- Carries one drive wheel of a robotic mower and turns it from a gearbox.
- Datum: inboard face of the inner bearing; plus is toward the wheel (mm).
- Gearbox socket from −15.5 to −4: a 12 mm round bore with two flats 9 apart.
- Ball bearings 12 × 28 × 8 at 0 to 8 and 18 to 26.
- Seal sleeves, 12 bore and 16 outside, at 8 to 18 and 26 to 36. The outer one holds a 12 × 1 O-ring at its bearing end, which has to go on from the wheel's side undamaged.
- Wheel hub from 36 to 56: bore 11.1 with flats 9.1 apart.
- Then a 1.6 washer and an M8 lock nut, 9.2 high, which clamps the whole row.
- Torque 9 N m peak; wheel load 140 N at +46.5, with 70 N sideways at the tyre, 111 from the axis.
- Wet grass and fertiliser. 40,000 a year.

The axle passes torque at both ends, locates two bearings and lives in wet grass. It is turned from 303 stainless bar, which machines easily; the flats are then milled and the bearing seats ground.

A collar 16 mm across and 3 long, ending at 0, is the stop against which the nut clamps bearings, sleeves and hub. The tail has flats 8.9 apart, which slide into the socket. Counting only the 8.9 mm circle inside them, 9 N m gives 16 × 9000 / (π × 8.9³) = 65 MPa of shear. Wheel load and side push bend the wheel seat, counted as 9 mm round, with 140 × 10.5 + 70 × 111 = 9.2 N m, or 130 MPa. The torque adds 63 MPa of shear there, and together they count as √(130² + 3 × 63²) = 170 MPa; 303 yields above 200.

The wheel seat is only 11 mm across, so the O-ring passes its flats without touching them, then climbs a 2 mm taper to the full 12. The M8 thread begins at 52.5, inside the hub, so the nut always reaches its clamp.

The part in OpenSCAD (millimetres):

```openscad
// Axle. Z runs along it toward the wheel and counts from the middle of the mower: the brief's datum lies at z = 153.

$fn = 96;
eps = 0.01;

SIDES = [-1, 1];  // the two flats of a pair

WHEEL_Y = 177;
HUB_FOOT = 12;
HUB_TOP = 32;
AXLE_D = 12;
AXLE_FLATS = 9;
AXLE_THREAD = 8;
AXLE_TAIL = 138;
AXLE_TIP = 222;
AXLE_COLLAR = 16;
// slide into the gearbox's socket of 9; the O-ring passes the wheel's flats without touching them
TAIL_FLATS = 8.9;
WHEEL_SEAT = 11;
LEAD_IN = 2;
AXLE_NECK = WHEEL_Y + HUB_FOOT - 2;
AXLE_BEARINGS = [153, 171];
// The thread begins inside the hub, 5.1 mm before the nut's seat on its washer.
AXLE_SHOULDER = WHEEL_Y + HUB_TOP - 3.5;

// The half section (radius, z), to revolve about Z.
module axle_profile() {
    r = AXLE_D / 2;
    seat = WHEEL_SEAT / 2;
    thread = AXLE_THREAD / 2;
    collar = AXLE_BEARINGS[0];
    polygon([
        [0, AXLE_TAIL],
        [r - 0.5, AXLE_TAIL],
        [r, AXLE_TAIL + 0.5],
        [r, collar - 3],
        [AXLE_COLLAR / 2, collar - 3],
        [AXLE_COLLAR / 2, collar],
        [r, collar],
        [r, AXLE_NECK - LEAD_IN],
        [seat, AXLE_NECK],
        [seat, AXLE_SHOULDER - 0.5],
        [seat - 0.5, AXLE_SHOULDER],
        [thread, AXLE_SHOULDER],
        [thread, AXLE_TIP - 1],
        [thread - 1, AXLE_TIP],
        [0, AXLE_TIP]
    ]);
}

// Cutters for a pair of flats, from z0 to z1.
module axle_flats(z0, z1, across) {
    for (side = SIDES)
        translate([-9, side > 0 ? across / 2 : -9, z0])
            cube([18, 9 - across / 2, z1 - z0]);
}

difference() {
    rotate_extrude() axle_profile();
    // for the gearbox
    axle_flats(AXLE_TAIL - eps, AXLE_BEARINGS[0] - 4, TAIL_FLATS);
    // for the wheel
    axle_flats(WHEEL_Y + HUB_FOOT - 1.5, AXLE_SHOULDER + eps, AXLE_FLATS);
}
```
